The robot's battery hangs low between two cross tubes of its frame. Heights are above the floor.

- Battery: 330 mm wide, 440 mm long, 170 mm high, plus terminals of 14 mm on top; 30 kg. It is held by M5 screws through ears at ±180 mm across and ±150 mm along, from its middle.
- Cross tubes: 38.1 mm wide, centres 540 mm apart, undersides at 133.3 mm. Each has M5 threads at −150, 0 and 150 mm across. They are welded, and may be 0.8 mm out.
- A deck lies above, its underside at 300 mm.
- Nothing may hang lower than 75 mm.
- Battery and carrier go in together from below.
- One per robot, 20 a year.

With its terminals the battery is 184 mm high. Standing level with the tubes' undersides it would reach 317 and hit the deck, so it has to hang between them. I fold one sheet into a shallow trough with a flange at each end. Its floor lies 46 below the tubes, which brings the terminals to 271 and keeps the underside at 85.

The flanges lie flat under the cross tubes, with three screws each in 6.6 mm holes that take up the frame's error. The end walls stand 4 mm clear of the tubes.

The sheet is 2.28 mm S235, 390 wide. With 294 N spread over 440 mm of a 540 span, bending is 23.5 N m and the stress 70 MPa, which leaves room for jolts. Four holes take clinch nuts for the battery's ears, so nobody has to reach underneath. The long sides stay open.

The part in build123d (millimetres):

```python
"""Battery tray."""

import math
from types import SimpleNamespace as Sizes
from build123d import *

SHEET = 2.28
TUBE = 38.1
FRAME_HOLE = 6.6
EDGE_BREAK = 0.25  # of cut edges that a hand meets; sheets and channels that are too long for the tumbler are brushed to it
CLINCH_NUTS = {3: (4.2, 6.3, 1.5), 4: (5.4, 7.9, 2), 5: (6.4, 8.7, 2)}  # self-clinching: hole, body, height
STATIONS = (31, 480, 1020, 1469)
FLOOR_WHEEL_D = 200
AXLE_Z = FLOOR_WHEEL_D / 2
PILLOW = Sizes(h=33.3, long=127, wide=38, bolts=95, foot=14, body=22, seat=47, ring=28.2, short=12.7, grub=18.3)  # UCP204-12
FRAME_LOW = AXLE_Z + PILLOW.h
BATTERY_EARS = (180, 150)
TRAY_W, TRAY_LOW, TRAY_SCREWS = 390, 85, (-150, 0, 150)
X, Y, Z = Vector(1, 0, 0), Vector(0, 1, 0), Vector(0, 0, 1)
CUT, BELOW = Mode.SUBTRACT, (Align.CENTER, Align.CENTER, Align.MAX)


def frame(origin=(0, 0, 0), z=Z, x=None):
    return Location(Plane(Vector(origin), x_dir=x, z_dir=z))


def both(*values):
    return [s * v for v in values for s in (-1, 1)]


def rods(d, long, ends, out=Z, mode=Mode.ADD):
    """Cylinders that end at these points and lie behind them."""
    with Locations(*[frame(p, out) for p in ends]):
        Cylinder(d / 2, long, align=BELOW, mode=mode)


def holes(d, deep, mouths, out=Z):
    rods(d, deep, mouths, out, CUT)


def outline(corners):
    """A face through corners (u, v); a third number rounds the corner, or chamfers it if it is negative."""
    edges, ends = [], []
    for k, (u, v, *size) in enumerate(corners):
        at = Vector(u, v)
        a, b = ((Vector(*corners[i % len(corners)][:2]) - at).normalized() for i in (k - 1, k + 1))
        half, size = math.radians(a.get_angle(b)) / 2, size[0] if size else 0
        back = size / math.tan(half) if size > 0 else -size
        ends.append((at + a * back, at + b * back))
        if size > 0:
            edges.append(Edge.make_three_point_arc(ends[-1][0], at + (a + b).normalized() * (size / math.sin(half) - size), ends[-1][1]))
        elif size:
            edges.append(Edge.make_line(*ends[-1]))
    edges += [Edge.make_line(p[1], q[0]) for p, q in zip(ends, ends[1:] + ends[:1]) if (p[1] - q[0]).length > 1e-6]
    return Face(Wire.combine(edges)[0])


def prism(corners, axis, span, mode=Mode.ADD):
    """Extrudes an outline along X (corners are y, z), Y (x, z) or Z (x, y)."""
    plane = Plane.YZ if axis == X else Plane.XZ if axis == Y else Plane.XY
    extrude(Pos(axis * min(span)) * (plane * outline(corners)), amount=max(span) - min(span), dir=axis, mode=mode)


def folded(path, t, radii, axis, span):
    """Sheet whose one face follows path, and whose metal lies to the left of it; radii are inside the bends."""
    points, near, far = [Vector(p) for p in path], [], []
    radii = radii if isinstance(radii, tuple) else (radii,) * len(path)
    sides = [Z.cross(b - a).normalized() for a, b in zip(points, points[1:])]
    for k, p in enumerate(points):
        a, b = sides[max(k - 1, 0)], sides[min(k, len(sides) - 1)]
        q, turn = p + (a + b) * (t / (1 + a.dot(b))), a.cross(b).Z
        r = radii[k - 1] if abs(turn) > 1e-6 else None
        near.append((p.X, p.Y, r + t * (turn > 0) if r else 0))
        far.append((q.X, q.Y, r + t * (turn < 0) if r else 0))
    prism(near + far[::-1], axis, span)


def break_edges(sheet, t, size):
    """Chamfers both sides of a sheet's cut rim, whose faces are no wider than the sheet is thick."""
    if size:
        rim = [e for face in sheet.faces() if 2 * face.area / face.outer_wire().length < t for e in face.edges()]
        chamfer([e for e in rim if rim.count(e) == 1], size)


def battery_screws(z):
    return [(x, y, z) for x in both(BATTERY_EARS[0]) for y in both(BATTERY_EARS[1])]


edge = EDGE_BREAK

pitch = (STATIONS[2] - STATIONS[1]) / 2
out, wall = pitch + TUBE / 2, pitch - TUBE / 2 - 4
with BuildPart() as tray:
    folded([(-out, FRAME_LOW - SHEET), (-wall, FRAME_LOW - SHEET), (-wall, TRAY_LOW), (wall, TRAY_LOW), (wall, FRAME_LOW - SHEET), (out, FRAME_LOW - SHEET)], SHEET, 2.5, X, both(TRAY_W / 2))
    break_edges(tray, SHEET, edge)
    holes(FRAME_HOLE, SHEET, [(x, y, FRAME_LOW) for x in TRAY_SCREWS for y in both(pitch)])
    holes(CLINCH_NUTS[5][0], SHEET, battery_screws(TRAY_LOW + SHEET))

result = tray.part
```
